The cover of a water bath has four 110 mm openings. This part reduces one of them to 80 mm, so that a 70 mm beaker passes and flasks of 85 and 105 mm sit in it.

Datum is the opening's axis and the top of the cover. Round the 110 mm bore the cover has a ledge 0.8 mm deep and 121 mm across. On top of this part goes a smaller one, 90 mm across and 0.8 mm thick at its edge, which must lie centred and flush with the cover. A full 500 ml flask weighs about 7 N. The part lies loose over steam and is lifted out with a finger, without tools. Four to a bath makes 12,000 a year.

Steam and wiping call for stainless 304; at 12,000 a year it is blanked, pressed and pierced with dies.

The sheet is 0.8 mm, the same as the depth of the cover's ledge, so the top lies flush. At 120 mm outside it laps 5 mm over the 110 mm bore and has about 0.5 mm of play all round.

Round its own 80 mm bore the ring is pressed down by 0.8 mm. This makes a ledge for the 90 mm piece, again with a 5 mm lap, and the step centres that piece. The step slopes at 45°, so the sheet is bent and hardly stretched. It also stiffens the ring under a flask. The sunk part is about 93 mm across and hangs freely inside the 110 mm opening.

The part in FreeCAD (millimetres):

```python
"""Large ring."""

import math

import FreeCAD as App
import Part
from FreeCAD import Vector

S = 0.8
BORES, LAP = (110, 80, 50), 5  # each ring or cap laps so far over the bore that it closes


def around(centre, radius, angle):
    """Point of the XZ plane at an angle around a centre."""
    a = math.radians(angle)
    return centre + Vector(radius * math.cos(a), 0, radius * math.sin(a))


def bend(centre, radius, start, end):
    """Arc of the section around the centre of a bend."""
    return Part.Arc(
        around(centre, radius, start),
        around(centre, radius, (start + end) / 2),
        around(centre, radius, end),
    ).toShape()


bore = BORES[1]
d = BORES[0] + 2 * LAP
t = S

step = bore / 2 + LAP + S

# The sheet steps up at 45 degrees, bent at an inner radius of one thickness
setback = 1.5 * t * math.tan(math.radians(22.5))
lower = Vector(step - setback, 0, -S - t / 2 + 1.5 * t)
upper = Vector(step + 2 * t - S + setback, 0, -t / 2 - 1.5 * t)

section = Part.Wire([
    # underside, from the bore outwards
    Part.makeLine(Vector(bore / 2, 0, -S - t), around(lower, 2 * t, -90)),
    bend(lower, 2 * t, -90, -45),
    Part.makeLine(around(lower, 2 * t, -45), around(upper, t, 135)),
    bend(upper, t, 135, 90),
    Part.makeLine(around(upper, t, 90), Vector(d / 2, 0, -t)),
    # rim
    Part.makeLine(Vector(d / 2, 0, -t), Vector(d / 2, 0, 0)),
    # top, back to the bore
    Part.makeLine(Vector(d / 2, 0, 0), around(upper, 2 * t, 90)),
    bend(upper, 2 * t, 90, 135),
    Part.makeLine(around(upper, 2 * t, 135), around(lower, t, -45)),
    bend(lower, t, -45, -90),
    Part.makeLine(around(lower, t, -90), Vector(bore / 2, 0, -S)),
    Part.makeLine(Vector(bore / 2, 0, -S), Vector(bore / 2, 0, -S - t)),
])
piece = Part.Face(section).revolve(Vector(0, 0, 0), Vector(0, 0, 1), 360)

result = piece
Part.show(result)
```
